Each end of a servo motor's rotor core needs a ring from which metal can be drilled to balance it, at speeds up to 5000 rpm. The core's end face is the datum. The steel shaft there is 16.03 mm in diameter, and its seat runs 3 mm out to a shoulder at the front end and 4 mm at the rear. Eight magnets, standing between 12 and 15.35 mm radius, bear endwise on the ring, which must not short their flux. Fixed parts of the winding begin at 15.1 mm radius. The rotor may reach 110 °C, and the ring must not loosen. Two a motor makes 40,000 a year.

Steel would lead flux across the magnets' ends, so the ring is brass. It is also dense: at 28.5 mm across and 3 mm thick the ring weighs about 11 g, with solid metal out to a useful drilling radius. C360 turns cleanly from tube.

The outside stops 0.85 mm short of the winding's fixed parts, yet backs the magnets over most of their height. The 3 mm thickness fills the front seat up to its shoulder.

The fit has to allow for heat. Brass outgrows steel by about 9e-6 x 16 x 90 = 0.013 mm at 110 °C. The bore is 15.985 JS7, so on a 16.03 mm shaft it is 0.036 to 0.054 mm tight cold. At least 0.02 mm remains hot, less whatever the shaft is ground under size. All edges have 0.4 mm chamfers, and the one at the bore leads the ring on to the shaft.

The part in OpenSCAD (millimetres):

```openscad
// Balance ring.

$fn = 96;

LEAD_IN = 0.4;
PRESS = 0.03;
CORE_SEAT_D = 16;
BALANCE_D = 28.5;
BALANCE_T = 3;
BALANCE_BORE = CORE_SEAT_D - PRESS / 2;  // tighter than the core: brass grows more than the shaft

module ring(bore, outside, length, edge) {
    rotate_extrude()
        polygon([
            [bore / 2 + edge, 0],
            [outside / 2 - edge, 0],
            [outside / 2, edge],
            [outside / 2, length - edge],
            [outside / 2 - edge, length],
            [bore / 2 + edge, length],
            [bore / 2, length - edge],
            [bore / 2, edge]
        ]);
}

ring(BALANCE_BORE, BALANCE_D, BALANCE_T, LEAD_IN);
```
